In a DN500 vacuum gate valve, a sprung plunger lands before the carriage has finished its run, and this guide lets the plunger's 11.95 mm rod slide 18 mm up and down. It sits on the flat front of the carriage's 25 mm frame of 304 steel, over two 9 mm holes 32 mm apart and level with each other; the rod runs midway between them, 15.5 mm in front of the frame, in two bushes of 14 mm outside, 12 mm bore and 12 mm length. A 31 mm spring of 5 mm wire pushes up on the lower face with 640 to 900 N, a stop on the rod meets the upper face 36 mm higher, the foot hangs up to 202 mm below, and the gate leaves 39 mm in front of the frame; the valve works at 1e-9 mbar with 150 °C bakes, and 50 guides are needed a year.

A plain block, 48 × 36 × 30 mm, does this job. It is milled from 304, the frame's own steel, so both grow alike in a bake. The rod runs only in the bushes, so the block needs no hardening.

One reamed 14 mm bore keeps both bushes in line. Set 0.5 mm inside the end faces, they span 35 mm, and their 0.05 mm of play lets the foot wander 0.05 × 202 / 35 = 0.3 mm.

The 30 mm depth puts 14.5 mm of face in front of the axis. That supports the spring past the middle of its wire, at 13 mm, and leaves 9 mm to the gate.

Two M8 threads take screws from behind the frame. They run right through, so no gas is trapped beyond the screws, and 5 mm of steel remains between each thread and the bore. The spring tips the block about its upper edge, which loads the pair with 900 × 15.5 / 18 = 775 N.

The model, in FreeCAD:

```python
"""Plunger guide, drawn lying on its back: the frame's front is z = 0, and the brief's up is +Y."""

import FreeCAD as App
import Part
from FreeCAD import Vector

PIN = 12
BUSH_WALL = 1
EYE = PIN + 2 * BUSH_WALL
BLOCK_W, BLOCK_H, BLOCK_T, BLOCK_AXIS, BLOCK_HOLES = 48, 36, 30, 15.5, 32

block = Part.makeBox(BLOCK_W, BLOCK_H, BLOCK_T, Vector(-BLOCK_W / 2, -BLOCK_H / 2, 0))
holes = [
    Part.makeCylinder(8 / 2, BLOCK_T + 2, Vector(x, 0, -1))
    for x in (-BLOCK_HOLES / 2, BLOCK_HOLES / 2)
]
eye = Part.makeCylinder(
    EYE / 2, BLOCK_H + 2, Vector(0, -BLOCK_H / 2 - 1, BLOCK_AXIS), Vector(0, 1, 0)
)

result = block.cut(holes + [eye])
Part.show(result)
```
